Serum creeping along a 2 mm plastic rod must not pass this seal while the rod strokes 2.75 mm about 117 times a second; a return spring of only 0.9 to 1.5 N has to overcome its drag. It sits in a plastic bore with a step: ahead of the step, on the needle side, the recess is 3.8 to 3.9 mm wide and 4.3 mm long, and behind it the bore is 4.8 mm wide, where the 4.3 mm spring presses on the seal. It is sterilised at up to 60 °C and lasts one treatment; 2,000 a year.

Low drag and a tight fit call for a soft material with thin lips, so it is pressed in silicone.

Two lips with a 1.85 mm bore grip the 2 mm rod. Each has a land only 0.25 mm long. The lips are steep on the needle side and slope away behind, so they scrape fluid back toward the needles.

They are 3.2 mm apart, more than the 2.75 mm stroke, so during stroking no wetted part of the rod passes both. The 2.3 mm chamber between them holds grease.

The sleeve round the lips is 3.3 to 3.4 mm across and free in its recess, so the recess does not squeeze the lips. The 5.0 mm flange is compressed in the 4.8 mm bore and closes the outside. It is 1.4 mm thick, and the spring holds it on the step.

A 5.2 mm flange with a 2.8 mm mouth would grip the rod. Rubber hardly changes its volume, so taking 0.4 mm off the outside closes the slope inside by about as much: at the flange's front it would go from 2.1 to about 1.7 mm, on a 2 mm rod. That would also load the rear lip and add drag. So the flange is only 0.2 mm wider than its bore, and the mouth behind the rear lip opens to 3.4 mm; the slope closes only from 2.29 to about 2.06 mm there and clears a centred rod by about 0.03 mm all round. A rod running off centre can still brush it, and the rear lip still feels some of the squeeze, about half as much.

CAD program (CadQuery, mm):

```python
"""Rod seal."""

import cadquery as cq

PLAY = 0.1
ROD_D = 2
SEAL_D = 4.8
SEAL_SLEEVE = 4
SEAL_T = 1.4
# A light squeeze on the rim and a wide mouth keep the flange from gripping the rod
SEAL_RIM, SEAL_LIP, LIP_LAND, LIP_PITCH, SEAL_CHAMBER, SEAL_MOUTH = SEAL_D + 0.2, ROD_D - 0.15, 0.25, 3.2, 2.3, 3.4
SEAL_SECTION = [(0, SEAL_LIP), (0, 3.3), (SEAL_SLEEVE, 3.4), (SEAL_SLEEVE, SEAL_RIM), (SEAL_SLEEVE + SEAL_T, SEAL_RIM), (SEAL_SLEEVE + SEAL_T, SEAL_MOUTH),
                (LIP_PITCH + LIP_LAND, SEAL_LIP), (LIP_PITCH, SEAL_LIP), (LIP_PITCH - PLAY, SEAL_CHAMBER), (1.2, SEAL_CHAMBER), (LIP_LAND, SEAL_LIP)]

result = (
    cq.Workplane("XY")
    .polyline([(x, d / 2) for x, d in SEAL_SECTION])
    .close()
    .revolve(360, (0, 0, 0), (1, 0, 0))
)
```
